- Sits between a motor's front bearing and its holding brake: clamps the bearing's outer ring, centres the brake and passes the brake's torque to the flange.
- Datum: the bearing's rear face, z = 0, positive to the front.
- Bearing: 35 mm outside; its outer ring is 28.6 mm inside. Parts within that turn.
- Flange: hub 55 mm across with a 35 mm bore; its end face is at z = -1.7.
- Brake: 55 mm across, in front a 35 mm recess 2.5 mm deep. Its face may lie up to 6 mm behind the bearing.
- Three M3 screws run from flange to brake on a 48 mm circle, at 30°, 150° and 270°.
- Flange and brake each have a 4.1 mm hole at radius 22.5, 90°.
- Loads: 7.5 N m, 70 N axial. About 105 °C.
- 1,500 a year.

Clamping works only if the ring meets the bearing before it meets the flange. A lip 2 mm high reaches into the flange's bore, and the 2.5 mm plate behind it stays 0.3 mm clear of the hub.

A second lip on the back centres the brake. Both are 34.96 mm across, for the 35 mm bores, and the 30 mm hole clears the turning parts.

Friction under three M3 screws is a poor path for torque, and bending would loosen them. So a 4 mm dowel is pressed into a 3.98 mm hole and stands out on both sides. It carries 7.5 / 0.0225 = 333 N, a shear stress of 27 MPa in the pin.

Free-cutting steel 11SMnPb30 turns quickly and holds the pressed pin. The ring is turned from bar on both sides, drilled and reamed, then zinc plated.

The part in OpenSCAD (millimetres):

```openscad
// Clamp ring. One lip bears on the front bearing's outer ring, the other centres the brake. Its dowel keys both to the flange.
//
// Here z = 0 is the plate's rear face, where the brake lies; the bearing's rear face, the brief's datum, is at z = 4.5. Positive is to the front in both.

$fn = 96;
eps = 0.01;

CLAMP_CIRCLE = 48;
CLAMP_ANGLE = 30;
M3_CLEAR = 3.4;
EDGE = 0.3;
SPIGOT_PLAY = 0.04;
FRONT_BEARING = [15, 35, 11];
SHIELD_RELIEF = 30;
HUB_D = 55;
CLAMP_T = 2.5;
CLAMP_LIP = 2;
DOWEL_D = 4;
DOWEL_R = 22.5;
DOWEL_ANGLE = 90;
DOWEL_TIGHT = 0.02;

LIP_D = FRONT_BEARING[1] - SPIGOT_PLAY;
CLAMP_OUTLINE = [
    [SHIELD_RELIEF, CLAMP_T + CLAMP_LIP],
    [LIP_D - 2 * EDGE, CLAMP_T + CLAMP_LIP],
    [LIP_D, CLAMP_T + CLAMP_LIP - EDGE],
    [LIP_D, CLAMP_T],
    [HUB_D, CLAMP_T],
    [HUB_D, 0],
    [LIP_D, 0],
    [LIP_D, EDGE - CLAMP_LIP],
    [LIP_D - 2 * EDGE, -CLAMP_LIP],
    [SHIELD_RELIEF, -CLAMP_LIP]
];

// The outline gives diameters and heights.
module half_section(outline) {
    polygon([for (p = outline) [p[0] / 2, p[1]]]);
}

// A hole through the plate at that radius and angle.
module hole(diameter, radius, angle) {
    rotate([0, 0, angle])
        translate([radius, 0, -eps])
            cylinder(d = diameter, h = CLAMP_T + 2 * eps);
}

difference() {
    rotate_extrude() half_section(CLAMP_OUTLINE);
    for (k = [0 : 2])
        hole(M3_CLEAR, CLAMP_CIRCLE / 2, CLAMP_ANGLE + 360 * k / 3);
    hole(DOWEL_D - DOWEL_TIGHT, DOWEL_R, DOWEL_ANGLE);
}
```
